Surveyors lock an axis of their instrument with a small finger lever that sits behind a 34 mm adjusting knob on the same centre line. The lever fixes to a shaft end 11.08 mm across and 4.4 mm long, which starts 0.1 mm in front of a fixed housing. The knob can come as close as 5.1 mm to that housing. A fixed 2 mm pin stands out of the housing, 9 mm from the centre, and must reach the knob. The lever has to turn 130° and stop positively at both ends. Normal effort is 0.3 N m, but allow for a careless 30 N at the tip against a stop. Gloves, rain and sun are normal; 4,000 a year.

Behind a 34 mm knob, a finger only finds what stands out past its rim. The tip is 23 mm from the centre, so 6 mm shows; it is 8 mm wide with rounded corners.

The pin has to pass through anyway, so it also makes the stop. A curved slot, 2.2 mm wide on a 9 mm radius, gives 130° between its ends. The 26 mm hub leaves 2.4 mm inside the slot and almost 3 mm outside. A 30 N push at the tip puts 30 × 23/9 = 77 N on the pin, or 77/(2 × 4.4) = 9 MPa on the slot's end.

The lever is 4.4 mm thick, as long as its seat, and clears the knob by 0.6 mm at its closest. The 11 mm bore is a press fit on the shaft. Glass-filled PA6 keeps that grip, and moulding gives outline, bore and slot in one shot, with 1° of draft on the outside and the gate at the tip.

The part in FreeCAD (millimetres):

```python
"""Clamp lever."""

import math
import FreeCAD as App
import Part
from FreeCAD import Vector

MOULD_DRAFT = 1
CLAMP_D = 12
LEVER_D, LEVER_T, LEVER_R, LEVER_W, LEVER_SWING, STOP_R = 26, 4.4, 23, 8, 130, 9


def tan(degrees):
    return math.tan(math.radians(degrees))


def polar(centre, r, degrees):
    """The point at this radius and angle around a centre."""
    a = math.radians(degrees)
    return centre + Vector(r * math.cos(a), r * math.sin(a), 0)


def arc(centre, r, start, end):
    """An arc in a level plane, from one angle to the other."""
    return Part.Arc(polar(centre, r, start), polar(centre, r, (start + end) / 2), polar(centre, r, end)).toShape()


def line(x0, y0, x1, y1, z):
    return Part.LineSegment(Vector(x0, y0, z), Vector(x1, y1, z)).toShape()


def lever_outline(z, inset=0):
    """The round head and its lever at height z, with all sides moved in by inset."""
    corner_r, neck_r = 1.5, 2
    w = LEVER_W / 2 - inset
    tip = LEVER_R - inset
    corner_x, corner_y = LEVER_R - corner_r, LEVER_W / 2 - corner_r
    neck_y = LEVER_W / 2 + neck_r
    neck_x = math.sqrt((LEVER_D / 2 + neck_r) ** 2 - neck_y ** 2)
    neck_angle = math.degrees(math.atan2(neck_y, neck_x))
    return Part.Wire([
        arc(Vector(0, 0, z), LEVER_D / 2 - inset, neck_angle, 360 - neck_angle),
        arc(Vector(neck_x, -neck_y, z), neck_r + inset, 180 - neck_angle, 90),
        line(neck_x, -w, corner_x, -w, z),
        arc(Vector(corner_x, -corner_y, z), corner_r - inset, -90, 0),
        line(tip, -corner_y, tip, corner_y, z),
        arc(Vector(corner_x, corner_y, z), corner_r - inset, 0, 90),
        line(corner_x, w, neck_x, w, z),
        arc(Vector(neck_x, neck_y, z), neck_r + inset, 270, 180 + neck_angle),
    ])


STOP_ANGLE = 130
STOP_END = STOP_ANGLE + LEVER_SWING
SLOT_R = 2.2 / 2

origin = Vector(0, 0, 0)
stop_slot = Part.Face(Part.Wire([
    arc(origin, STOP_R + SLOT_R, STOP_ANGLE, STOP_END),
    arc(polar(origin, STOP_R, STOP_END), SLOT_R, STOP_END, STOP_END + 180),
    arc(origin, STOP_R - SLOT_R, STOP_END, STOP_ANGLE),
    arc(polar(origin, STOP_R, STOP_ANGLE), SLOT_R, STOP_ANGLE + 180, STOP_ANGLE + 360),
]))

lever = Part.makeLoft([lever_outline(0), lever_outline(LEVER_T, LEVER_T * tan(MOULD_DRAFT))], True, True)
lever = lever.cut(Part.makeCylinder((CLAMP_D - 1) / 2, LEVER_T))
lever = lever.cut(stop_slot.extrude(Vector(0, 0, LEVER_T)))

result = lever
Part.show(result)
```
